In the worm drives of a small robot hand, the worm shaft turns in two plain bushes and pushes along its axis, one way or the other. This piece takes that push at each end of the shaft, so that the bushes carry none. The shaft's end is a hardened, polished steel dome of 8 mm radius; it turns at up to 770 rpm in grease and presses with 103 N, or 207 N for seconds. The piece lies in a 2.9 mm bore on the shaft's axis. At one end of the shaft it has 0.6 mm between the bush and the bore's floor, of aluminium 7075-T6; at the other, the tip of an M2 set screw backs it. The need is 400 a year.

The dome touches over a tiny spot. At 103 N its radius is (3 x 103 x 8 / (4 x 115,000))^(1/3) = 0.175 mm, so the peak pressure is 1.5 x 103 / (π x 0.175²), about 1,600 MPa, and about 2,000 at 207 N. That calls for rolling-bearing steel: 100Cr6, hardened through to 61 HRC.

The shape is a plain disc, 2.8 mm across, which drops into the 2.9 mm bore with 0.1 to spare. At 0.5 mm thick it leaves 0.1 mm to the bush. It also spreads the load over the soft floor: 207 N on 6.2 mm² is 34 MPa on average. Under the middle it is far more, as so thin a disc spreads a point load only a little way: up to about 3 x 207 / (2π x 0.5²), or 400 MPa. The floor's 7075-T6 yields at about 500 MPa, so it bears that too.

I turn it from bar, harden it, then grind both faces, since the dome slides on one and the other must sit flat. Both faces are alike, so it can't go in the wrong way round.

CAD program (CadQuery, mm):

```python
"""Thrust pad. Hard and ground; a domed end of the worm turns on its face, at z = 0, so that the bushes take no thrust"""

import cadquery as cq

THRUST_PAD = (2.8, 0.5)

result = cq.Workplane("XY").circle(THRUST_PAD[0] / 2).extrude(THRUST_PAD[1])
```
